Job: carry the rear bearing of a small pump motor, and keep liquid epoxy away from the rotor while the motor is cast in. Z = 0 is the stator's rear face, on the rotor's axis, with Z pointing rearward.

- **Stator:** flat face round a 42.7 mm bore. The 42 mm rotor leaves a gap of only 0.35 mm, so the bearing must be centred from this bore.
- **Bearing:** 608, 22 mm across and 7 mm wide, from Z = 4.7 to 11.7. A wave washer, 21.6 x 17 mm and 1.3 mm high when fitted, pushes it forward with 30 N.
- **Rotor's end ring:** 40.2 mm across at Z = -1.5, narrowing to 38.3 mm at Z = 4.
- **Tie screws:** two M4, on a 27 mm radius at top and bottom, ending at Z = 6.5. They clamp the motor together.
- **Room:** the coil's bobbin begins 24 mm to one side of the axis. Two copper shading rings, on opposite sides of the bore, stand out of the stator's face to Z = 5 and come within 22.85 mm of the axis. The epoxy's outer face is at Z = 17.
- **Quantity:** 20,000 a year.

A closed bell does both jobs: it holds the bearing and shuts the rotor's room. It is die cast in A380, with machining stock only where the fits are.

A 1.5 mm long register of 42.58 mm enters the stator's bore. Its 0.06 mm of play per side takes little of the 0.35 mm rotor gap, and sealant fills it before the epoxy is poured. Register, feet and the 22 mm bearing seat all open toward the stator, so they are turned in one chucking and stay in line.

The seat ends at Z = 13, on a ledge that backs the wave washer. The roof over the end ring starts at Z = 5, 1 mm behind the ring. The nose is closed at Z = 15, which leaves 2 mm of epoxy over it.

Two posts, 9 mm across and 10 mm high, take the tie screws in M4 threads, 6.5 mm deep in use. They stand outside the bell, so a screw hole cannot leak resin into it. Webs tie them to the skirt.

The part in CadQuery (millimetres):

```python
"""Rear frame."""

from math import radians, tan
import cadquery as cq

CAST_DRAFT = 1.5
CORE_DRAFT = 3
PLAY = 0.1
STATOR_BORE = 42.7
FRAME_H, SKIRT_R, SKIRT_BORE_R, SKIRT_H, FRAME_T, NOSE_R, RELIEF_R = 15, 22.6, 20.5, 7.5, 2.5, 14, 8.5
REGISTER_D, REGISTER_L, SEAT_Z, STOCK = STATOR_BORE - 0.12, 1.5, 13, 0.5
TIE_R = 27
POST_D = 9
POST_WEB = 7
REAR_POST_H = 10
BEARING_D = 22
TIE_SCREW = (4, 60)


def lean(depth, angle):
    """How far a drafted wall leans over its depth."""
    return depth * tan(radians(angle))


def rear_casting():
    """An end frame as cast: a bell that keeps the epoxy from the rotor, with a post at each tie screw."""
    rim, roof, seat_r = -REGISTER_L - STOCK, SKIRT_H - FRAME_T, BEARING_D / 2 - 0.3
    bell = (
        cq.Workplane("XZ")
        .polyline([
            (SKIRT_BORE_R, rim),
            (REGISTER_D / 2 + STOCK - PLAY, rim),
            (REGISTER_D / 2 + STOCK, -STOCK),
            (SKIRT_R, -STOCK),
            (SKIRT_R - lean(SKIRT_H + STOCK, CAST_DRAFT), SKIRT_H),
            (NOSE_R, SKIRT_H),
            (NOSE_R - lean(FRAME_H - SKIRT_H, CAST_DRAFT), FRAME_H),
            (0, FRAME_H),
            (0, SEAT_Z + STOCK),
            (RELIEF_R - PLAY, SEAT_Z + STOCK),
            (RELIEF_R, SEAT_Z - STOCK),
            (seat_r - lean(SEAT_Z - roof, CORE_DRAFT), SEAT_Z - STOCK),
            (seat_r, roof),
            (SKIRT_BORE_R - lean(roof - rim, CORE_DRAFT), roof),
        ])
        .close()
        .revolve(360, (0, 0, 0), (0, 1, 0))
        .edges("%CIRCLE")
        .filter(lambda e: roof - 0.1 < e.Center().z < SKIRT_H + 0.1 and e.radius() > NOSE_R - 1)
        .fillet(1)
    )
    web_r = (REGISTER_D / 2 + TIE_R) / 2
    webs = (
        cq.Workplane("XY", origin=(0, 0, -STOCK))
        .pushPoints([(0, web_r), (0, -web_r)])
        .rect(POST_WEB, TIE_R - REGISTER_D / 2)
        .extrude(SKIRT_H - 1, taper=CAST_DRAFT)
    )
    posts = (
        cq.Workplane("XY", origin=(0, 0, -STOCK))
        .pushPoints([(0, TIE_R), (0, -TIE_R)])
        .circle(POST_D / 2)
        .extrude(REAR_POST_H + STOCK, taper=CAST_DRAFT)
    )
    return bell.union(webs).union(posts)


def turned_frame(casting):
    """The register that enters the stator's bore, the feet and the bearing seat."""
    face = cq.Workplane("XY", origin=(0, 0, -REGISTER_L))
    rim_stock = face.circle(TIE_R + POST_D).extrude(-2 * STOCK)
    register = face.circle(TIE_R + POST_D).circle(REGISTER_D / 2).extrude(REGISTER_L)
    seat = cq.Workplane("XY").circle(BEARING_D / 2).extrude(SEAT_Z)
    return casting.cut(rim_stock).cut(register).cut(seat)


def make_rear_frame():
    screws = (
        cq.Workplane("XY", origin=(0, 0, -STOCK))
        .pushPoints([(0, TIE_R), (0, -TIE_R)])
        .circle(TIE_SCREW[0] / 2)
        .extrude(FRAME_H)
    )
    return turned_frame(rear_casting()).cut(screws)


result = make_rear_frame()
```
